A solid round belt, 6 mm thick, turns a hollow plastic shaft through this pulley at up to 20 rpm. With the shaft's shoulder as datum, the belt's middle runs 6.5 mm outward, and the shaft offers a hexagon of 19.97 mm across flats with 2.5 mm corner radii, 11 mm long, followed by a circlip 1.2 mm thick and 27 mm across. The motor's pulley has a pitch diameter of 40 mm and the ratio is 7 to 4. The shaft has a threaded fluid port inside, so nothing may press on it locally. The axis is 67 mm above the bench; each belt strand pulls about 38 N, and the motor stalls at 1.9 N·m here. Five a year, in a room at 37 °C.

The ratio fixes the pitch diameter at 40 x 7 / 4 = 70 mm. A set screw would press on the wall over the port, so the torque goes through a hexagon bore of 20.05 mm, which fits the shaft's with 0.08 mm of play.

The pulley is turned from acetal, which needs no protection against drips. Groove, recess and pilot bore are cut in one chucking, and the hexagon is milled about that bore, so the groove runs true.

The groove is a 40 degree vee. The cord wedges between its flanks, and the floor lies 4.5 mm under the cord's middle, 1.5 mm clear of it. The rim is 76 mm across, 3 mm above the cord's middle, with rounded edges over which the belt is stretched by hand.

The pulley is 13 mm wide. A recess of 30 mm, 2 mm deep, sinks the circlip and leaves 11 mm for the hexagon.

The part in build123d (millimetres):

```python
"""Driven pulley. The origin is on the axis at the belt's middle; z points outward, and the shaft's shoulder is at z = -6.5."""

import math
from build123d import *

HEX_CORNER, HEX_EDGE = 2.5, 0.5  # corner radius and lead-in of the hexagons that carry the torque
SEAT_AF = 19.97
BELT_D = 6
PULLEY_W = 13
VEE_ANGLE, VEE_FLOOR = 40, 4.5  # the cord wedges between the flanks; the floor lies this far under its middle
BIG_D, BIG_PITCH = 76, 70
BIG_AF, BIG_RECESS, BIG_SUNK = SEAT_AF + 0.08, 30, 2  # its hexagon bore, and the recess for the circlip
DOWN = (Align.CENTER, Align.CENTER, Align.MAX)


def sin(degrees):
    return math.sin(math.radians(degrees))


def cos(degrees):
    return math.cos(math.radians(degrees))


def half_section(*points):
    """A closed outline of (radius, z) points, to revolve about z."""
    with BuildSketch(Plane.XZ) as section:
        with BuildLine():
            Polyline(*points, close=True)
        make_face()
    return section.sketch


def drive_hexagon(across_flats, z=0):
    """A hexagon with round corners, as an end mill leaves it."""
    with BuildSketch(Plane.XY.offset(z)) as outline:
        RegularPolygon(across_flats / 2, 6, major_radius=False)
        fillet(outline.vertices(), HEX_CORNER)
    return outline.sketch


PULLEY_EDGE = 1.5


def vee_half_width(pitch, radius):
    """Half the groove's width at a radius; its flanks touch the cord, whose middle lies on the pitch circle."""
    return (BELT_D / 2 + (radius - pitch / 2) * sin(VEE_ANGLE / 2)) / cos(VEE_ANGLE / 2)


def pulley(outside, pitch):
    """A vee-grooved wheel for the round belt."""
    flank = [(r, vee_half_width(pitch, r)) for r in (pitch / 2 - VEE_FLOOR, outside / 2 + 1)]
    with BuildPart() as wheel:
        Cylinder(outside / 2, PULLEY_W)
        fillet(wheel.edges().filter_by(GeomType.CIRCLE), PULLEY_EDGE)
        revolve(half_section(*flank, *[(r, -z) for r, z in flank[::-1]]), Axis.Z, mode=Mode.SUBTRACT)
    return wheel.part


with BuildPart() as wheel:
    add(pulley(BIG_D, BIG_PITCH))
    extrude(drive_hexagon(BIG_AF), amount=PULLEY_W, both=True, mode=Mode.SUBTRACT)
    chamfer(wheel.faces().sort_by(Axis.Z)[0].inner_wires()[0].edges(), HEX_EDGE)
    with Locations((0, 0, PULLEY_W / 2)):
        Cylinder(BIG_RECESS / 2, BIG_SUNK, align=DOWN, mode=Mode.SUBTRACT)

result = wheel.part
```
